A micro servo slides into a slot at the top of a vertical PVC pipe. Your part closes the slot above it and gives the servo's upper ear something to screw into.

Datum: the pipe's axis and its top rim.
- Pipe 33.4 mm outside, 26.6 mm bore.
- The ear's seat is a plane 15.5 mm from the axis.
- Beside the slot, the pipe can be cut back to a plane 11.5 mm from the axis, for up to 24 mm of width. The cutter leaves R1.5 in the lower corners.
- The servo's case is 12.2 mm wide and its top lies 10 mm below the rim. The ear's screw, 1.6 x 8 mm tapping through a 2.5 mm ear, sits 2.5 mm above the case.

The screw pulls outward with 12 N. The part must come off when a servo is changed. We need 40 a year, for dry rooms, and the top edge is in view.

The two planes set the thickness at 4 mm, and the case and rim set the height at 10 mm. Material and width are open.

Maple takes a small tapping screw well and bonds with epoxy, yet can be prised off. The screw enters 5.5 mm, so all 4 mm of wood is threaded: π x 1.6 x 4 = 20 mm², and 12 N asks 0.6 MPa of it. The pilot hole is 1.1 mm.

At 21 mm wide, the part overlaps the pipe's cut wall by 3.8 mm on each side. That is 76 mm² of glue, loaded at about 0.16 MPa.

Square ends would stand 2 mm proud of the round pipe. A 2.5 mm bevel brings them close to its curve. The lower corners are rounded R1.5 to sit in the cutter's radius. The part is routed and drilled, since a laser would char the edge that shows.

The model, in OpenSCAD:

```openscad
// Retainer. The origin is the middle of its lower edge, on the inner face: 11.5 mm from the pipe's axis and 10 mm below the rim. +y is up, and +z points outward from the pipe.

$fn = 96;

SERVO_L = 22.8;
EAR_PITCH = 27.8;
RETAINER_L = 21;
RETAINER_H = 10;
RETAINER_T = 4;
RETAINER_R = 1.5;
RETAINER_BEVEL = 2.5;
PILOT_D = 1.1;
PILOT_H = (EAR_PITCH - SERVO_L) / 2;
eps = 0.01;

module bevelled_bar() {
    translate([0, RETAINER_H, 0])
        rotate([90, 0, 0])
            linear_extrude(RETAINER_H)
                polygon([
                    [-RETAINER_L / 2, 0],
                    [RETAINER_L / 2, 0],
                    [RETAINER_L / 2, RETAINER_T - RETAINER_BEVEL],
                    [RETAINER_L / 2 - RETAINER_BEVEL, RETAINER_T],
                    [-RETAINER_L / 2 + RETAINER_BEVEL, RETAINER_T],
                    [-RETAINER_L / 2, RETAINER_T - RETAINER_BEVEL]
                ]);
}

module outline() {
    hull() {
        for (side = [-1, 1])
            translate([side * (RETAINER_L / 2 - RETAINER_R), RETAINER_R])
                circle(r = RETAINER_R);
        translate([-RETAINER_L / 2, RETAINER_R])
            square([RETAINER_L, RETAINER_H - RETAINER_R]);
    }
}

module retainer() {
    difference() {
        intersection() {
            bevelled_bar();  // its ends follow the pipe
            linear_extrude(RETAINER_T) outline();
        }
        translate([0, PILOT_H, -eps])
            cylinder(d = PILOT_D, h = RETAINER_T + 2 * eps);
    }
}

retainer();
```
